- Squeezes the rubber packing round a faucet's valve stem, and can be tightened as the packing wears.
- Datum: the floor of the packing chamber, height up. The chamber is 15 mm across.
- On the floor lies a 3 mm packing ring, to be squeezed 0.4 mm, then a 0.8 mm brass washer.
- The chamber's wall is tapped M16 × 1 from 2.5 mm up to its top at 10.5 mm.
- An 11 mm stem turns, and rises 1.6 mm, through the middle.
- The handle's hub comes down to 24.5 mm. A spanner must reach the nut without the handle's removal being needed for a small adjustment.
- Splashed, wiped and in view.
- Two per faucet: 40,000 a year.

A plain gland nut answers this. I turn it from 18 mm hexagon bar in C360 brass, which cuts freely, then polish and chrome it.

A 14.5 mm nose passes the chamber's thread and starts the packing at its 0.4 mm squeeze, with its end 3.4 mm above the floor. The M16 × 1 thread begins at 5.5 mm, so 5 mm of it is engaged. The hexagon's underside stands at 13 mm, 2.5 mm above the chamber's top, and that is the take-up left for wear.

The hexagon is 4 mm high and ends at 17 mm, which leaves 7.5 mm under the hub for a thin spanner. The 11.2 mm bore clears the stem by 0.1 mm a side.

CAD program (FreeCAD, mm):

```python
"""Packing nut, height up from 10 mm below the packing chamber's floor."""

from math import cos, radians, sin
import FreeCAD as App
import Part
from FreeCAD import Vector

edge = 0.5
play = 0.1
gland_af, gland_hex_z, gland_top, gland_bevel = 18, 23, 27, 0.8
gland_thread = 16
gland_thread_z = 15.5
gland_relief = 1.5
gland_nose_d = 14.5
box_floor = 10
packing_h = 3
packing_squeeze = 0.4
backing_t = 0.8
stem_d = 11


def half(*points):
    """Half section through (diameter, z) points."""
    outline = [Vector(d / 2, 0, z) for d, z in points]
    return Part.Face(Part.makePolygon(outline + outline[:1]))


def corners(af):
    return af / cos(radians(30))


def hexagon(af):
    """Hexagon bar."""
    r = corners(af) / 2
    outline = [Vector(r * cos(radians(a)), r * sin(radians(a)), 0) for a in range(0, 360, 60)]
    return Part.Face(Part.makePolygon(outline + outline[:1])).extrude(Vector(0, 0, 50))


nose, relief_z = box_floor + packing_h - packing_squeeze + backing_t, gland_hex_z - gland_relief
face, tips = gland_af - edge, corners(gland_af)
bore = stem_d + 2 * play

# the two bevels run on until they meet, outside the hexagon
middle = (gland_hex_z + gland_top) / 2
peak = face + (tips - face) * (middle - gland_hex_z) / gland_bevel

result = (
    half((bore, nose), (gland_nose_d, nose), (gland_nose_d, gland_thread_z - edge), (gland_thread, gland_thread_z),
         (gland_thread, relief_z), (gland_nose_d, relief_z), (gland_nose_d, gland_hex_z), (face, gland_hex_z),
         (peak, middle), (face, gland_top), (bore, gland_top))
    .revolve(Vector(0, 0, 0), Vector(0, 0, 1), 360)
    .common(hexagon(gland_af))
)
Part.show(result)
```
